Carrier and guard for the two cutting discs of a robotic mower, hung from a linkage; 50,000 a year.

Datum: the mower's middle line, the link pins' line, and the blades' plane; x right, y forward, z up, in mm.
- Spindles at (77.5, 78) and (−77.5, 8); blade tips at 82.5 radius, moving at 21.6 m/s.
- Each motor stands on a seat at z 25, with a Ø28 boss below and four M4 screws on a 35 radius.
- Two Ø6 pins along x, at y 0, z 53 and 88. The links fill x ±35.5.
- Side guards are screwed on at (144, 43), (144, 89), (−144, 43) and (−144, −3).
- Caster wheels sweep Ø128 circles about (±135, 225). The ceiling comes down to z 98 at the highest setting. Over the front of the pan, from y 49 on, the front frame's walls then reach down to z 32.
- If it strikes a stump it lifts the mower's nose: 110 N up.
- Grass enters from the front. Feet must be kept out elsewhere.
- Wet grass, stones.

The part has to stop stones and carry two motors, yet be light enough to float. Glass-filled PA6 does this in one moulding, with a 4 mm wall and ribs on top.

The plan is one long rounded shape round both discs, 352 × 182 mm, turned 24° to follow their stagger. That leaves about 4 mm between blade tips and rim, and keeps the front corner clear of the caster.

Behind and at both ends the rim reaches 7 mm below the blades. In front it rises in two ramps to 9 mm above them, so that grass enters standing.

Two ears, 3.2 mm thick at the top, stand just outside the links, and a cross rib ties them together. Their pin holes are drilled in line after moulding, because moulded holes in two separate ears would not line up as well. They are countersunk outside. The ears end at z = 95.5 mm, under the ceiling. Bosses under the top wall take the guards' screws.

CAD program (CadQuery, mm):

```python
"""Deck pan.

The axes run as in the brief, but the origin lies on the ground under the mower's rear axle: the link pins' line is at y 186, and the blades' plane at z 55.
"""

import math
import cadquery as cq

PILOT = 3.2
BOSS = 9
GRIP_DEPTH = 11.5
CUT_HEIGHT = 55
PIVOT_Y, LINK_L, LINK_Z = 66, 120, (108, 143)
EAR_X = 38
PIN_D = 6
DISCS = [(77.5, 264), (-77.5, 194)]  # staggered, so that their swaths overlap by 10
PAN_R, PAN_Z, PAN_LOW, PAN_WALL = 91, CUT_HEIGHT + 25, CUT_HEIGHT - 7, 4
MOTOR_BOLT_R = 35
GUARD_SCREWS = [(144, 0), (144, 46)]


def lean(height, draft):
    return abs(height) * math.tan(math.radians(draft))


def pegs(points, depth, d, draft=0.7):
    """Bosses, or the core pins of holes, down from the deck's top: d across at the tip, and wider by the draft at the root."""
    peg = cq.Solid.makeCone(d / 2 + lean(depth, draft), d / 2, depth, cq.Vector(0, 0, PAN_Z), cq.Vector(0, 0, -1))
    return cq.Workplane("XY").pushPoints(points).eachpoint(lambda loc: peg.moved(loc), True)


def rib(plan, length, width, z1, draft=0.7):
    """A wall on the deck, centred on the workplane plan; length and width are those of its free edge z1."""
    z0 = PAN_Z - 1
    spread = 2 * lean(z1 - z0, draft)
    return (
        plan.workplane(offset=z0)
        .rect(length + spread, width + spread)
        .workplane(offset=z1 - z0)
        .rect(length, width)
        .loft(ruled=True)
    )


def pin_hole(y, z, face):
    """The hole for a link pin through the right ear, countersunk outside; face is the x of the ear's outside."""
    r = PIN_D / 2
    return (
        cq.Workplane("XY", origin=(0, y, z))
        .polyline([(30, 0), (30, r), (face - 0.5, r), (face + 0.5, r + 1), (face + 0.5, 0)])
        .close()
        .revolve(360, (0, 0, 0), (1, 0, 0))
    )


PAN_PLANE = cq.Plane(
    origin=(0, (DISCS[0][1] + DISCS[1][1]) / 2, 0),
    xDir=(DISCS[0][0] - DISCS[1][0], DISCS[0][1] - DISCS[1][1], 0),
    normal=(0, 0, 1),
)
PAN_HALF = math.dist(*DISCS) / 2


def pan_plan(inset):
    return (
        cq.Sketch()
        .rect(2 * (PAN_HALF + PAN_R - inset), 2 * (PAN_R - inset))
        .vertices()
        .fillet(PAN_R - 0.5 - inset)
    )


def pan_body(inset):
    z0 = PAN_LOW - (1 if inset else 0)
    height = PAN_Z - inset - z0
    top_plan = pan_plan(inset + lean(height, 2)).moved(cq.Location(cq.Vector(0, 0, height)))
    return (
        cq.Workplane(PAN_PLANE)
        .workplane(offset=z0)
        .placeSketch(pan_plan(inset), top_plan)
        .loft(ruled=True)
        .faces(">Z")
        .edges()
        .fillet(7 - inset)
    )


def pan_mouth():
    """The guard rim reaches below the blades behind and at both ends. In front, where the grass comes in, it rises in two ramps."""
    mouth = (
        cq.Workplane("XZ", origin=(0, 400, 0))
        .polyline([
            (160, PAN_LOW - 30), (160, PAN_LOW), (118, CUT_HEIGHT + 9),
            (-118, CUT_HEIGHT + 9), (-160, PAN_LOW), (-160, PAN_LOW - 30),
        ])
        .close()
        .extrude(350)
    )
    return mouth.intersect(cq.Workplane(PAN_PLANE).box(600, 300, PAN_Z, centered=(True, False, False)))


GUARD_BOLTS = [(s * u, PAN_PLANE.origin.y + s * v) for s in (1, -1) for u, v in GUARD_SCREWS]
PAN_EAR_TOP, PAN_EAR = LINK_Z[1] + 7.5, 3.2


def pan_face(z):
    return EAR_X + PAN_EAR / 2 + lean(PAN_EAR_TOP - z, 0.7)


y, top = PIVOT_Y + LINK_L, PAN_EAR_TOP
side = (
    cq.Workplane("YZ", origin=(EAR_X - 4, 0, 0))
    .polyline([(y - 24, PAN_Z - 1), (y + 30, PAN_Z - 1), (y + 7, top), (y - 7, top)])
    .close()
    .extrude(8)
    .edges("|X and >Z")
    .fillet(6.5)
)
ear = side.intersect(rib(cq.Workplane("XY", origin=(EAR_X, y, 0)), PAN_EAR, 80, top))

pan = pan_body(0).union(ear).union(ear.mirror("YZ"))
pan = pan.union(rib(cq.Workplane("XY", origin=(0, y + 13, 0)), 2 * EAR_X, 3, LINK_Z[0] + 4))
for v in (-62, 58, 74):
    pan = pan.union(rib(cq.Workplane(PAN_PLANE).center(0, v), 190, 2.6, PAN_Z + 5))

pan = pan.cut(pan_body(PAN_WALL).cut(pegs(GUARD_BOLTS, GRIP_DEPTH, BOSS))).cut(pan_mouth())
pan = pan.cut(pegs(GUARD_BOLTS, GRIP_DEPTH, PILOT))

pan = pan.cut(pegs(DISCS, 5, 28.3))
for u, v in DISCS:
    motor_bolts = (
        cq.Workplane("XY", origin=(u, v, PAN_Z - 5))
        .polarArray(MOTOR_BOLT_R, 45, 360, 4)
        .circle(4.5 / 2)
        .extrude(5)
    )
    pan = pan.cut(motor_bolts)

for z in LINK_Z:
    hole = pin_hole(y, z, pan_face(z))
    pan = pan.cut(hole).cut(hole.mirror("YZ"))

result = pan
```
